- One of two identical toothed cores on a stepper motor's rotor; 400,000 a year.
- Together they must give 200 steps a turn from two phases, so four steps pass one tooth. On assembly the second core is set half a tooth from the first.
- Shaft: seat 9.018 mm ±0.0045, 10 mm long, ending at an 11 mm collar on which the core stops.
- Magnet: a ring of 11.3 to 32.5 mm diameter lies on one end face.
- Spacer: a 12 mm bush bears on the other.
- Length between magnet side and spacer: 12.5 mm.
- Stator: bore 35 mm, teeth at a pitch of 6.9°. The gap should be 0.06 mm a side.
- Torque: 0.6 N·m through the seat, reversing with the steps.

Four steps to a tooth and 200 to a turn make 50 teeth. At 34.88 mm diameter their pitch is 2.19 mm. Gaps of 1.35 mm leave tips 0.84 mm wide, still more than one and a half sheets, so they can be punched. The gaps are 1.1 mm deep and their flanks lean 10°, which thickens each tooth toward its root.

The core is a stack of 25 sheets of M400-50A, 0.5 mm each, stamped and interlocked. Bore and teeth keep stock for honing and grinding, because punching alone would not hold a 0.06 mm gap.

A 9 H6 bore on this seat is at least 0.0045 mm tight. With a third lost to roughness that gives about 30 MPa, and 30 × π × 9 × 10 × 0.1 × 4.5 mm is some 3.8 N·m, against 0.6 needed.

Two 3 mm holes on a 20 mm circle take the pins of the press tool, which set the half tooth. One shape therefore serves for both cores.

The part in build123d (millimetres):

```python
"""Rotor core."""

from math import radians, tan
from build123d import *

BORE_D = 35
PUNCH_R = 0.3
AIR_GAP, ROTOR_TEETH, ROTOR_GAP_WIDTH, ROTOR_GAP_DEPTH, ROTOR_FLANK = 0.06, 50, 1.35, 1.1, 10
ROTOR_D = BORE_D - 2 * AIR_GAP
CORE_LENGTH = 12.5
CORE_BORE = 9
INDEX_D, INDEX_PITCH = 3, 20


def slope(angle):
    return tan(radians(angle))


stock = 0

with BuildSketch() as gap:
    Trapezoid(ROTOR_GAP_WIDTH + 2 * ROTOR_GAP_DEPTH * slope(ROTOR_FLANK), 2 * ROTOR_GAP_DEPTH, 90 - ROTOR_FLANK, rotation=90)
    fillet(gap.vertices(), PUNCH_R)
with BuildPart() as core:
    with BuildSketch():
        Circle(ROTOR_D / 2 + stock)
        Circle(CORE_BORE / 2 - stock, mode=Mode.SUBTRACT)
        with PolarLocations(ROTOR_D / 2, ROTOR_TEETH, 180 / ROTOR_TEETH):
            add(gap.sketch, mode=Mode.SUBTRACT)
        # For the pins of the press tool, which set the cores half a tooth apart
        with PolarLocations(INDEX_PITCH / 2, 2):
            Circle(INDEX_D / 2, mode=Mode.SUBTRACT)
    extrude(amount=CORE_LENGTH)

result = core.part
```
